Where the power lead enters a servo motor, something must seal the opening, turn the lead and take its pull. Datum: the motor's axis and the front face of the rear bell, z positive to the rear, y up.

The bell's lower wall is at y -28.2 and 1.4 mm thick. Its notch is 10 mm wide and 9 deep, open at the front face, where the stator's steel stack, of the same outline as the bell, closes it. Behind the wall a slot, 18 wide and 10.2 deep, reaches from y -26.8 to -24.3. With their draft, notch and slot are each 1 mm narrower at the rear end, and the slot is 0.5 mm thinner there. A circuit board of 25.3 mm radius lies just inside.

The lead has an 8 mm sleeve and four 1.8 mm cores. It runs forward under the motor, within 45 mm of the axis. Three cores go in side by side at z 7.5; the earth core goes to a lug under the bell and must part last if the lead is torn out. Air reaches 40 °C, and the motor runs hotter. 3,000 a year.

A rubber elbow does all three jobs, moulded in NBR so it can be pressed into the notch and over the cores. Its neck is 0.25 mm oversize on each side and seals in the notch. Its flange fills the slot behind the wall, so a pull on the lead bears on metal. A lip 14 mm wide covers the notch outside.

The lead turns at y -35, in a spout 10.4 mm across and 8 mm long that points forward. Its socket is moulded at 7.6 mm for the 8 mm sleeve. The 1.4 mm wall is soft enough for a cable tie to squeeze sleeve and cores together.

Behind the socket a 6.6 mm hollow lets the cores bend. Three 1.5 mm holes, 2.2 mm apart, grip the phases on their way in. The earth core leaves by a hole of its own at the rear, so it can have a loop of slack behind the tie.

The part in build123d (millimetres):

```python
"""Power lead bush."""

import math
from build123d import *

FRAME = 56.4
BOARD_D = 50.6
DIE_STOCK = 0.5
BELL_ROOM = 9
NOTCH_W, NOTCH_DRAFT = 10, 0.5            # for the power bush
FLANGE_SLOT = (18, -26.8, -24.3)          # behind the wall, for the bush's flange: width, from, to
CORE_PITCH = 2.2
CORE_Z = 7.5
CORE_R = 1.9
EARTH_ANGLE = 315
CORE_GRIP_D, POWER_GRIP_D, BUSH_SQUEEZE = 1.5, 7.6, 0.25      # the bush is moulded tight on the sleeve and cores, and in the notch
SPOUT_D, SPOUT_L, SPOUT_Y, ELBOW_BORE = 10.4, 8, -35, 6.6     # a cable tie squeezes it on the sleeve and all four cores
BUSH_LIP = 1.2
UP, DOWN = (Align.CENTER, Align.CENTER, Align.MIN), (Align.CENTER, Align.CENTER, Align.MAX)


def polar(r, degrees):
    return (r * math.cos(math.radians(degrees)), r * math.sin(math.radians(degrees)))


def drafted_slot(width, y_from, y_to, top, grow=0.0, foot=-DIE_STOCK):
    """A slot that goes up from the bell's front face to the height top, with its draft; with grow, the rubber that fills it."""
    with BuildPart(mode=Mode.PRIVATE) as slot:
        for z in (foot, top + grow):
            inset = NOTCH_DRAFT * (z + DIE_STOCK) / (top + DIE_STOCK)
            with BuildSketch(Plane.XY.offset(z)):
                with Locations((0, (y_from + y_to) / 2)):
                    Rectangle(width + 2 * grow - 2 * inset, y_to - y_from - inset)
        loft(ruled=True)
    return slot.part


def sleeve_pin():
    """The power bush's hollow: a socket for the sleeve, room for the cores to bend, and the earth core's way out at the rear."""
    with BuildPart(mode=Mode.PRIVATE) as pin:
        with Locations((0, SPOUT_Y)):
            Cylinder(POWER_GRIP_D / 2, SPOUT_L, align=DOWN)
            Cylinder(ELBOW_BORE / 2, BELL_ROOM, align=UP)
            with Locations(polar(CORE_R, EARTH_ANGLE)):
                Cylinder(CORE_GRIP_D / 2, BELL_ROOM + BUSH_LIP, align=UP)
    return pin.part


def core_pins():
    """The ways of the three phases from that hollow into the motor."""
    with BuildPart(mode=Mode.PRIVATE) as pins:
        with Locations(*[Location((k * CORE_PITCH, SPOUT_Y, CORE_Z), (-90, 0, 0)) for k in (-1, 0, 1)]):
            Cylinder(CORE_GRIP_D / 2, -SPOUT_Y - BOARD_D / 2 + 2, align=UP)
    return pins.part


wall, top = FRAME / 2, BELL_ROOM + BUSH_LIP
with BuildPart() as bush:
    add(drafted_slot(NOTCH_W, -wall - 1, FLANGE_SLOT[2] - 0.5, BELL_ROOM, BUSH_SQUEEZE, foot=0))
    add(drafted_slot(*FLANGE_SLOT, top, -0.1, foot=0))
    Cylinder(BOARD_D / 2 + 0.15, top, align=UP, mode=Mode.SUBTRACT)
    with BuildSketch():                              # outer lip and elbow
        with Locations((0, -wall)):
            Rectangle(NOTCH_W + 4, BUSH_LIP, align=(Align.CENTER, Align.MAX))
            Rectangle(SPOUT_D, -SPOUT_Y - wall, align=(Align.CENTER, Align.MAX))
        with Locations((0, SPOUT_Y)):
            Circle(SPOUT_D / 2)
    extrude(amount=top)
    with Locations((0, SPOUT_Y)):
        Cylinder(SPOUT_D / 2, SPOUT_L, align=DOWN)
    add(sleeve_pin(), mode=Mode.SUBTRACT)
    add(core_pins(), mode=Mode.SUBTRACT)

result = bush.part
```
